The lower half of a pocket makeup case carries a hinged lid and a tray of pans. 100,000 a year. Datum: x from the middle, y back from the front face, z up from the table.

- Lid: 120 × 70 mm in plan, front corners R3.3; its rim shuts at z 8.
- Hinge axis: y 67.5, z 5.5. Lid knuckles: 10 mm wide, centred at x ±44.3, y 65.1 to 70, reaching down to z 2.9, bores 2.04 mm. Between them the lid has an apron, y 68.3 to 70, reaching down to z 5.65; it swings with the lid.
- Two coiled spring pins, 2.2 mm free, 18 mm long: fast in this part, turning in the knuckles.
- Stop the lid at 135°, against 675 N mm.
- Lid's lip: 29 mm wide, 3 mm deep, back face at y 0.9. Its 0.25 mm bead, at z 6.0, must catch by 0.35 mm.
- ABS pan tray, fixed for good: 116.2 × 60 × 5.4 mm, centred at y 32.7. A stub underneath, 3.5 mm across and up to 0.5 mm high, lies 14.25 mm behind or ahead of its centre.

The pan tray is ABS and stays for good, so this part is ABS too and the two can be welded. It is injection moulded, parted at the rim and down round the hinge.

The tray's recess has a 1.6 mm floor and leaves 0.15 mm round the tray's foot. Two dishes, 0.5 mm deep, take the stub either way round.

At the rear, ears 10.5 mm wide stand 0.2 mm outside the knuckles. Their 2.0 mm bores squeeze the pins harder than the knuckles' 2.04 mm, and over more length, so the pins stay fast here. The ears are rounded about the hinge for the lid to roll round. Their slanted undersides and a sill between them stop it at 135°; a 2.4 mm slot parts sill from ear, which avoids a sharp loaded corner.

In front, a scoop 32 mm wide and 1.2 mm deep admits the lip. A nib 0.4 mm high on its wall gives the 0.35 mm catch. Side slides form scoop, nib and bores.

The model, in CadQuery:

```python
"""Base."""

from math import acos, atan2, cos, hypot, pi, radians, sin, tan
import cadquery as cq

WIDTH, DEPTH, CORNER_R, RIM = 120, 70, 3.3, 1.7
EDGE_R, INSIDE_R = 1, 0.4
DRAFT, FIT_DRAFT = 1, 0.5
BASE_H, FRONT_RIM = 8, 2.5
BASE_FLOOR, FLOOR_R = 1.6, 0.3
NOTCH_W, NOTCH_D = 99, 5.4
SILL_H, SILL_LAND, SILL_R = 2.6, 0.5, 1.2  # the sill in the notch and the ears stop the lid
SILL_GAP_W, SILL_GAP = 50, 0.4  # it is set back in the middle, clear of the lid's gate scar
RELIEF_W, RELIEF_Y = 2.4, 64.8  # a round-ended slot parts the sill from each ear, so that the stop loads no sharp corner
EAR_CORE_Y, EAR_CORE_W, EAR_CORE_T, EAR_CORE_H = 64.5, 6, 1.1, 5  # cores each ear from below
TRAY_W, TRAY_D = WIDTH - 2 * RIM, DEPTH - NOTCH_D - RIM - FRONT_RIM
TRAY_Y = FRONT_RIM + TRAY_D / 2
HINGE_DROP = 2.5  # the axis lies this far under the base's rim and inside the rear face
HINGE_Y, HINGE_Z = DEPTH - HINGE_DROP, BASE_H - HINGE_DROP
RIM_GAP = 0.15  # between the shut rims at the hinge; they meet at the front
LID_DROP = HINGE_DROP + RIM_GAP
STOP = 135
PLAY = 0.2
EAR_X, EAR_Y = (WIDTH + NOTCH_W) / 4, HINGE_Y - PLAY / 2  # middle of an ear's round
EAR_BORE = 2
LEAD_IN = 0.2
SCOOP_W, SCOOP_H, SCOOP_D = 32, 4, 1.2
NIB_W, NIB_H, NIB_DROP = 5, 0.4, 1.3
CREST = 0.2
FLANK = 22
PITCH = 28.5
STUB_Y = PITCH / 2
SUMP_D, SUMP_FLAT_D, SUMP_DEPTH = 7, 4, 0.5  # two dishes in the recess's floor clear the pan tray's stub, either way round


def facing_down(z):
    return cq.Plane(origin=(0, 0, z), xDir=(-1, 0, 0), normal=(0, 0, -1))


def outline():
    """The plan of base and lid."""
    return (
        cq.Sketch()
        .push([(0, DEPTH / 2)])
        .rect(WIDTH, DEPTH)
        .reset()
        .vertices("<Y")
        .fillet(CORNER_R)
    )


def ridge(y, z, height, width):
    """A catch ridge along x with a ramp on each side and rounded ends; it stands out by height from a wall at y."""
    foot = CREST / 2 + abs(height) / tan(radians(FLANK))
    ends = (
        cq.Workplane("XY", origin=(0, y, z))
        .slot2D(width, 2 * abs(height) + CREST)
        .extrude(foot, both=True)
    )
    return (
        cq.Workplane("YZ")
        .polyline([(y, z - foot), (y + height, z - CREST / 2), (y + height, z + CREST / 2), (y, z + foot)])
        .close()
        .extrude(width / 2, both=True)
        .intersect(ends)
    )


def pin_bores(mouth, z, diameter, depth):
    """Both hinge bores with their lead-ins, inward from x = mouth."""
    return (
        cq.Workplane("XY", origin=(0, HINGE_Y, z))
        .polyline([
            (mouth + LEAD_IN, 0),
            (mouth + LEAD_IN, diameter / 2 + 2 * LEAD_IN),
            (mouth - LEAD_IN, diameter / 2),
            (mouth - depth, diameter / 2),
            (mouth - depth, 0),
        ])
        .close()
        .revolve(360, (0, 0, 0), (1, 0, 0))
        .mirror("YZ", union=True)
    )


def ear_bores():
    return pin_bores(WIDTH / 2, HINGE_Z, EAR_BORE, (WIDTH - NOTCH_W) / 2 + 1)


def notch(depth, length):
    """The room between the ears, from the rim down and from the rear wall back."""
    return (
        cq.Workplane(facing_down(BASE_H))
        .center(0, DEPTH - NOTCH_D + length / 2)
        .rect(NOTCH_W, length)
        .extrude(depth, taper=FIT_DRAFT)
    )


# The lid's rim rolls round the ears; fully open, its rear edge lands under them and on the sill
stop = radians(STOP)
landing_y = HINGE_Y + HINGE_DROP * cos(stop) + LID_DROP * sin(stop)
landing_z = HINGE_Z - HINGE_DROP * sin(stop) + LID_DROP * cos(stop)
reach_y, reach_z = landing_y - EAR_Y, landing_z - HINGE_Z
wrap = pi / 2 - (atan2(reach_z, reach_y) + acos(HINGE_DROP / hypot(reach_y, reach_z)))
sill_edge = [(landing_y + (z - landing_z) * tan(stop), z) for z in (SILL_H, SILL_LAND)]

ear_mid = (EAR_Y + HINGE_DROP * sin(wrap / 2), HINGE_Z + HINGE_DROP * cos(wrap / 2))
ear_end = (EAR_Y + HINGE_DROP * sin(wrap), HINGE_Z + HINGE_DROP * cos(wrap))
profile = (
    cq.Workplane("YZ")
    .moveTo(0, BASE_H)
    .lineTo(EAR_Y, BASE_H)
    .threePointArc(ear_mid, ear_end)
    .lineTo(ear_end[0] + ear_end[1] / tan(wrap), 0)
    .lineTo(0, 0)
    .close()
    .extrude(WIDTH, both=True)
)
base = (
    cq.Workplane(facing_down(BASE_H))
    .placeSketch(outline())
    .extrude(BASE_H, taper=DRAFT)
    .faces("<Z")
    .edges("not >Y")
    .fillet(EDGE_R)
    .intersect(profile)
)

# Hinge notch with its sill, coring of the ears, and pin bores
base = base.cut(notch(BASE_H, 2 * NOTCH_D))
cove_y, cove_z = DEPTH - NOTCH_D + SILL_R, SILL_H + SILL_R
reliefs = (
    cq.Workplane("XY")
    .pushPoints([(x, RELIEF_Y + NOTCH_D) for x in (-(NOTCH_W - RELIEF_W) / 2, (NOTCH_W - RELIEF_W) / 2)])
    .slot2D(2 * NOTCH_D, RELIEF_W, 90)
    .extrude(BASE_H, taper=-DRAFT)
)
sill = (
    cq.Workplane("YZ")
    .moveTo(DEPTH - NOTCH_D, cove_z)
    .threePointArc(
        (cove_y - SILL_R * cos(pi / 4), cove_z - SILL_R * sin(pi / 4)),
        (cove_y, SILL_H),
    )
    .lineTo(*sill_edge[0])
    .lineTo(*sill_edge[1])
    .lineTo(sill_edge[1][0], 0)
    .lineTo(DEPTH - NOTCH_D, 0)
    .close()
    .extrude(NOTCH_W / 2, both=True)
    .cut(reliefs)
)
sill_gap = (
    cq.Workplane("YZ", origin=(0, -SILL_GAP, 0))
    .polyline([*sill_edge, (sill_edge[1][0], 0), (DEPTH, 0), (DEPTH, SILL_H)])
    .close()
    .extrude(SILL_GAP_W / 2, both=True)
)
ear_cores = (
    cq.Workplane("XY")
    .pushPoints([(-EAR_X, EAR_CORE_Y), (EAR_X, EAR_CORE_Y)])
    .slot2D(EAR_CORE_W, EAR_CORE_T)
    .extrude(EAR_CORE_H, taper=DRAFT)
)
base = base.union(sill).cut(sill_gap).cut(ear_cores).cut(ear_bores())

# Recess for the pan tray, with the dishes under its stub
tray = (
    cq.Workplane(facing_down(BASE_H))
    .center(0, TRAY_Y)
    .placeSketch(cq.Sketch().rect(TRAY_W, TRAY_D).vertices().fillet(INSIDE_R))
    .extrude(BASE_H - BASE_FLOOR, taper=FIT_DRAFT)
    .faces("<Z")
    .edges()
    .fillet(FLOOR_R)
)
base = base.cut(tray)
for y in (TRAY_Y - STUB_Y, TRAY_Y + STUB_Y):
    dish = cq.Solid.makeCone(
        SUMP_FLAT_D / 2, SUMP_D / 2, SUMP_DEPTH, pnt=cq.Vector(0, y, BASE_FLOOR - SUMP_DEPTH)
    )
    base = base.cut(cq.Workplane(obj=dish))

# Thumb scoop and catch nib
scoop = (
    cq.Workplane("XZ", origin=(0, 0, BASE_H))
    .moveTo(-SCOOP_W / 2, 0)
    .threePointArc((0, -SCOOP_H), (SCOOP_W / 2, 0))
    .close()
    .extrude(-SCOOP_D)
)
base = base.cut(scoop).union(ridge(SCOOP_D, BASE_H - NIB_DROP, -NIB_H, NIB_W))

result = base
```
